End piece for a belt-driven rail on a painting robot. Origin: centre of the rail's end; x and y lie across it, z points outward (mm).

- Rail: section 44 (x) by 50 (y), M5 threads at (±15.5, ±19).
- Belt: 15 wide, centred on x = 0, both runs entering from the rail's side.
- Pulley: 42 across its flanges, filling x = -10 to 18, axis along x at y = 13.5, z = 32.
- Gearmotor: on the +x side; 60 square flange, 50 pilot, four M5 on a 70 circle, shaft 14 x 46; 2.2 kg.
- Rubber buffer: 15 across, M4 stud. It must meet a carriage wall at x = -40 to -30, y = -8 to 32.
- Cover on the outer end: four M4 screws at x = -39 and 30, y = -22 and 30.
- Belt pull 600 N peak; carriage 8 kg at 0.8 m/s.
- Paint mist; 12 a year.

Motor face, rail face and pulley space must stay square to each other, and only twelve are made, so I mill one block of 6061-T6, 84 by 74 by 64 mm.

A pocket of 44 by 62 mm, open outward, takes the pulley with 3.5 mm or more round its flanges. Its 6 mm floor sits on the rail and holds the four M5 screws. The pocket's 6.5 mm corner radius leaves room for their heads. The belt pulls the block onto the rail; the screws take the motor's weight and buffer knocks. A window of 19 by 48 mm passes both belt runs.

The +x wall is 16 mm thick. It holds the gearmotor's pilot and M5 threads 10 mm deep, without breaking into the pocket. The shaft then reaches x = -8, through most of the pulley.

On the other side the block extends to x = -46, to put the buffer's thread at (-34, 22), in front of the carriage's wall.

The model, in build123d:

```python
"""Drive head."""

from build123d import *

PITCH = {3: 0.5, 4: 0.7, 5: 0.8, 6: 1, 8: 1.25, 10: 1.5, 12: 1.75, 16: 2}  # ISO metric coarse
CLEAR = {3: 3.4, 4: 4.5, 5: 5.5, 6: 6.6, 8: 9, 10: 11, 12: 13.5, 16: 17.5}  # ISO 273 medium
RAIL_PORTS = [(u, v) for u in (-15.5, 15.5) for v in (-19, 19)]
PULLEY_D = 37
PULLEY_V = 13.5
PULLEY_OUT = 32
BELT_W = 15
END_U, END_V, END_L, END_FLOOR = (-46, 38), (-29, 45), 64, 6
END_POCKET_U, END_POCKET_V, END_POCKET_R = 44, (-24, 38), 6.5
COVER_SCREWS = [(u, v) for u in (-39, 30) for v in (-22, 30)]
BUFFER_AT = (-34, 22)
GEAR_PILOT = 50
GEAR_PCD = 70
GEAR_SHAFT = 14
DOWN = (Align.CENTER, Align.CENTER, Align.MAX)
CUT = Mode.SUBTRACT
FLIP = Rot(180, 0, 0)


def ring(pcd, count, z=0, start=0):
    """Places on a bolt circle."""
    return [Rot(0, 0, start + 360 * k / count) * Pos(pcd / 2, 0, z) for k in range(count)]


def level(points, z):
    """Places at (x, y) points on one height."""
    return [Pos(x, y, z) for x, y in points]


def drilled(places, d, depth):
    with Locations(*places):
        Cylinder(d / 2, depth, align=DOWN, mode=CUT)


def tapped(places, d, depth):
    """Blind threads, drilled three pitches deeper."""
    drilled(places, d, depth)
    drilled(places, round(d - PITCH[d], 1) if d != 8 else 6.8, depth + 3 * PITCH[d])


def end_head():
    """What the rail's two ends share: a block with a pocket for the pulley and a window for the belt. z = 0 lies on the rail's end."""
    with BuildPart() as head:
        with BuildSketch():
            with Locations((sum(END_U) / 2, sum(END_V) / 2)):
                RectangleRounded(END_U[1] - END_U[0], END_V[1] - END_V[0], 3)
        extrude(amount=END_L)
        with BuildSketch(Plane.XY.offset(END_FLOOR)):
            with Locations((0, sum(END_POCKET_V) / 2)):
                RectangleRounded(END_POCKET_U, END_POCKET_V[1] - END_POCKET_V[0], END_POCKET_R)
        extrude(amount=END_L, mode=CUT)
        with BuildSketch():
            with Locations((0, PULLEY_V)):
                RectangleRounded(BELT_W + 4, PULLEY_D + 11, 3.5)
        extrude(amount=END_FLOOR, mode=CUT)
        drilled(level(RAIL_PORTS, END_FLOOR), CLEAR[5], END_FLOOR)
        tapped(level(COVER_SCREWS, END_L), 4, 9)
        tapped([Pos(*BUFFER_AT, 0) * FLIP], 4, 12)
    return head.part


GEAR_FACE = Plane((END_U[1], PULLEY_V, PULLEY_OUT), x_dir=(0, 1, 0), z_dir=(1, 0, 0)).location

with BuildPart() as head:
    add(end_head())
    drilled([GEAR_FACE], GEAR_PILOT, 4)
    drilled([GEAR_FACE], GEAR_SHAFT + 6, END_U[1] - END_POCKET_U / 2)
    tapped([GEAR_FACE * at for at in ring(GEAR_PCD, 4, 0, 45)], 5, 10)

result = head.part
```
